This part lies between a robot's wire feeder and the bracket below it, and also carries the feeder's cables; 1,500 are needed a year, for use among spatter. From the centre of four M6 feeder screws (88 mm lengthwise by 40 across, in 8.2 mm insulating sleeves) and the bracket's top face, an insulating sheet above reaches 88 mm forward, 56 back and 48 to each side, the bracket ends 106 back, an M16 panel socket must face forward about 95 ahead, 22 down and 14 left, and a control lead comes up round the right edge, to be tied 90 and 113 back. A 14 mm supply lead leaves the feeder 64 back, 30 left and 24 up, must be led down to the rear and can pull with 50 N, while a plug 156 back and 52 left rises to 26 below the face.

Support, socket panel and cable guide can be one sheet with two bends. I use 3.04 mm 5052 aluminium, laser cut and bent.

The flat is 104 mm wide and runs from 98 mm ahead to 132 mm behind, so it extends past the insulating sheet on every side. Four 8.5 mm holes pass the sleeves. At the front a 40 mm lip turns down, with a 16.5 mm hole for the socket.

At the rear an 80 mm tail slopes down at 30°. Two 6.6 mm holes, 50 mm apart, hold clips that lead the supply cable down in line with its terminal. The slope still clears the plug beneath by about 8 mm. A 50 N pull at the last clip acts 87 mm beyond the bracket: 4,350 / 160 = 27 MPa, which is light for this alloy.

Two pairs of 4 mm holes near the right edge take ties for the control lead. Free corners have an 8 mm radius, to spare cables and hands.

CAD program (CadQuery, mm):

```python
"""Feeder tray.

X points to the rear, Y to the right and Z up. The centre of the four feeder screws,
on the bracket's top face, is at (-120, 0, 282).
"""

import math
import cadquery as cq

THICK = 3.04
BEND_RADIUS = 4
CLEAR = {3: 3.4, 4: 4.5, 5: 5.5, 6: 6.6, 8: 9, 10: 11, 12: 13.5, 16: 16.5}
TRAY_Z, TRAY_FRONT, TRAY_BACK, TRAY_HALF, TRAY_TAIL, TRAY_SLOPE, TRAY_LIP, TRAY_CORNER = 282, -218, 12, 52, 80, 30, 40, 8
BUSH_HOLE = 8.5
TIE_HOLE = 4


def polar(radius, angle, at=(0, 0)):
    return at[0] + radius * math.cos(math.radians(angle)), at[1] + radius * math.sin(math.radians(angle))


def ring(d, count, first=0, at=(0, 0)):
    """A bolt circle."""
    return [polar(d / 2, first + 360 * k / count, at) for k in range(count)]


def grid(us, vs):
    return [(u, v) for u in us for v in vs]


FEEDER_SCREWS = grid((-164, -76), (-20, 20))
SENSOR_SOCKET = (-14, 260)
TAIL_SCREWS = grid((20, 70), (-13,))
TRAY_TIES = ((-7, 42), (-30, 42))
TRAY_TIE_HOLES = [p for tie in TRAY_TIES for p in ring(2 * TIE_HOLE, 2, 0, tie)]

INSIDE, OUTSIDE = BEND_RADIUS, BEND_RADIUS + THICK

top = TRAY_Z + THICK
tip = polar(TRAY_TAIL, -TRAY_SLOPE, (TRAY_BACK, top))
inner_back = TRAY_BACK - THICK * math.tan(math.radians(TRAY_SLOPE / 2))

AT_TAIL = cq.Plane(
    origin=(TRAY_BACK, 0, top),
    xDir=(math.cos(math.radians(TRAY_SLOPE)), 0, -math.sin(math.radians(TRAY_SLOPE))),
    normal=(math.sin(math.radians(TRAY_SLOPE)), 0, math.cos(math.radians(TRAY_SLOPE))),
)

tray = (
    cq.Workplane("XZ")
    .polyline([
        (TRAY_FRONT, top - TRAY_LIP),
        (TRAY_FRONT, top),
        (TRAY_BACK, top),
        tip,
        polar(THICK, -90 - TRAY_SLOPE, tip),
        (inner_back, TRAY_Z),
        (TRAY_FRONT + THICK, TRAY_Z),
        (TRAY_FRONT + THICK, top - TRAY_LIP),
    ])
    .close()
    .extrude(TRAY_HALF, both=True)
)

# Bends
for x, z, radius in (
    (TRAY_FRONT, top, OUTSIDE),
    (TRAY_BACK, top, OUTSIDE),
    (inner_back, TRAY_Z, INSIDE),
    (TRAY_FRONT + THICK, TRAY_Z, INSIDE),
):
    tray = tray.edges("|Y").edges(cq.selectors.NearestToPointSelector((x, 0, z))).fillet(radius)

# Corners of the lip and the tail
tray = tray.edges("%LINE").filter(lambda edge: abs(edge.Length() - THICK) < 0.01).fillet(TRAY_CORNER)

# Holes
above = cq.Workplane("XY", origin=(0, 0, TRAY_Z))
tray = (
    tray
    .cut(above.pushPoints(FEEDER_SCREWS).circle(BUSH_HOLE / 2).extrude(THICK))
    .cut(above.pushPoints(TRAY_TIE_HOLES).circle(TIE_HOLE / 2).extrude(THICK))
    .cut(
        cq.Workplane("YZ", origin=(TRAY_FRONT, 0, 0))
        .pushPoints([SENSOR_SOCKET])
        .circle(CLEAR[16] / 2)
        .extrude(THICK)
    )
    .cut(cq.Workplane(AT_TAIL).pushPoints(TAIL_SCREWS).circle(CLEAR[6] / 2).extrude(2 * THICK, both=True))
)

result = tray
```
